A toy robot finds hands with two 940 nm infrared emitters, each at the back of its own black sleeve, and this small window closes the sleeve's front, passes the infrared and hides the emitter from view. It goes in from behind, down a round bore 5.3 mm across, and comes to rest on a lip whose opening is 4.2 mm across and 1.4 mm long; nothing may stand out past the lip's front, where fingers would scratch it. With two in each robot, 400,000 are needed a year.

The window has to look dark and still pass 940 nm, so it is smoked polycarbonate, injection moulded.

It is a small hat. The flange, 5.2 mm across and 1 mm thick, slides down the 5.3 mm bore and stops on the lip, where it is cemented. The dome is 4 mm across, which leaves 0.1 mm all round in the opening. It is 1.2 mm high, so its top stays 0.2 mm behind the front of the sleeve.

A recess in the back, 2.4 mm across at its mouth and 1.1 mm deep, leaves 1.1 mm of plastic in front of the emitter. That is close to the flange's thickness, so the piece cools evenly.

The gate would leave a stub that jams in so close a bore. It therefore sits on a flat cut 0.5 mm into the flange's edge, which the lip covers.

The model, in build123d:

```python
"""Emitter lens."""

from math import hypot, radians, sin, tan
from build123d import *

DRAFT = 1
GATE_ROOM = 0.5  # for what is left of a gate in a close seat


def spot(axis, a, b, h):
    """The point at (a, b) across an axis and at h along it."""
    return Vector({"X": (h, a, b), "Y": (a, h, b), "Z": (a, b, h)}[axis])


def sign(v):
    return 1 if v > 0 else -1


def rect(a0, b0, a1, b1, r=0):
    return [(a0, b0, r), (a1, b0, r), (a1, b1, r), (a0, b1, r)]


def normals(points):
    """The inward normal of each edge of an outline."""
    edges = list(zip(points, points[1:] + points[:1]))
    turn = sign(sum(p[0] * q[1] - q[0] * p[1] for p, q in edges))
    return [(turn * (p[1] - q[1]) / (n := hypot(q[0] - p[0], q[1] - p[1])), turn * (q[0] - p[0]) / n) for p, q in edges]


def inset(points, by):
    """An outline of corners (a, b, radius) with its edges moved inward: all alike, or each by its own amount."""
    by, ns, out = by if isinstance(by, list) else [by] * len(points), normals(points), []
    for k, p in enumerate(points):
        (a0, b0), (a1, b1), d0, d1 = ns[k - 1], ns[k], by[k - 1], by[k]
        cross, q = a0 * b1 - a1 * b0, points[(k + 1) % len(points)]
        if abs(cross) < 0.25:
            d0 = d1 = (d0 + d1) / 2
            da, db = (d0 * (a0 + a1) / (1 + a0 * a1 + b0 * b1), d0 * (b0 + b1) / (1 + a0 * a1 + b0 * b1))
        else:
            da, db = (d0 * b1 - d1 * b0) / cross, (a0 * d1 - a1 * d0) / cross
        convex = sign((q[0] - p[0]) * a0 + (q[1] - p[1]) * b0)
        r = p[2] if len(p) > 2 else 0
        out.append((p[0] + da, p[1] + db, r and max(r - convex * min(d0, d1), 0.3)))
    return out


def outline(axis, points, h):
    """The closed wire through corners (a, b, radius), at h along the axis."""
    at, corners = [spot(axis, p[0], p[1], h) for p in points], []
    radii = [p[2] if len(p) > 2 else 0 for p in points]
    for k, p in enumerate(at):
        back, on = at[k - 1] - p, at[(k + 1) % len(at)] - p
        if not radii[k]:
            corners.append((p, None, p))
            continue
        half = radians(back.get_angle(on)) / 2
        reach = min(radii[k] / tan(half), back.length * (0.49 if radii[k - 1] else 0.95), on.length * (0.49 if radii[(k + 1) % len(at)] else 0.95))
        middle = (back.normalized() + on.normalized()).normalized() * reach * tan(half) * (1 / sin(half) - 1)
        corners.append((p + back.normalized() * reach, p + middle, p + on.normalized() * reach))
    edges = []
    for (start, middle, end), following in zip(corners, corners[1:] + corners[:1]):
        if middle is not None:
            edges.append(Edge.make_three_point_arc(start, middle, end))
        edges.append(Edge.make_line(end, following[0]))
    return Wire(edges, sequenced=True)


def prism(axis, points, base, tip, wall=0, past=0, draft=DRAFT, edge=0):
    """An outline drawn from base to tip, narrowing by the draft, with the tip's edge rounded. It runs on past its base; wall gives the room inside it."""
    way, slope = sign(tip - base), tan(radians(draft))
    tip -= way * wall
    solid = Solid.make_loft([outline(axis, inset(points, wall + slope * way * (h - base)), h) for h in (base - way * past, tip)], ruled=True)
    if edge - wall > 0.2:
        solid = solid.fillet(edge - wall, solid.faces().sort_by(Axis((0, 0, 0), spot(axis, 0, 0, way)))[-1].edges())
    return solid


def turned(axis, at, profile):
    """A profile of (radius, h, corner radius) turned about an axis."""
    plane = Plane(spot(axis, *at, 0), spot(axis, 0.8, 0.6, 0), spot(axis, 0, 0, 1))
    return Solid.revolve(plane * Face(outline("Y", profile, 0)), 360, Axis(plane.origin, plane.z_dir))


def cut(*shapes, blend=0):
    """blend rounds the edges along which the cut meets what was there."""
    add([solid for shape in shapes for solid in shape.solids()], mode=Mode.SUBTRACT)
    if blend:
        fillet(edges(Select.NEW), blend)


SLEEVE_BORE = 5.3
LENS_FLANGE = 1

r = SLEEVE_BORE / 2 - 0.05
with BuildPart() as lens:
    add(turned("Z", (0, 0), [(0, -LENS_FLANGE), (r, -LENS_FLANGE), (r - 0.02, 0), (r - 0.6, 0), (r - 0.65, 1.2, 1.1), (0, 1.2)]))
    cut(turned("Z", (0, 0), [(0, -2), (1.3, -2), (1.1, 0.1, 0.6), (0, 0.1)]))
    cut(prism("Z", rect(r - GATE_ROOM, -r, r + 1, r), -LENS_FLANGE, 0.1, past=0.5, draft=-DRAFT))  # a flat for the gate, behind the sleeve's lip

result = lens.part
```
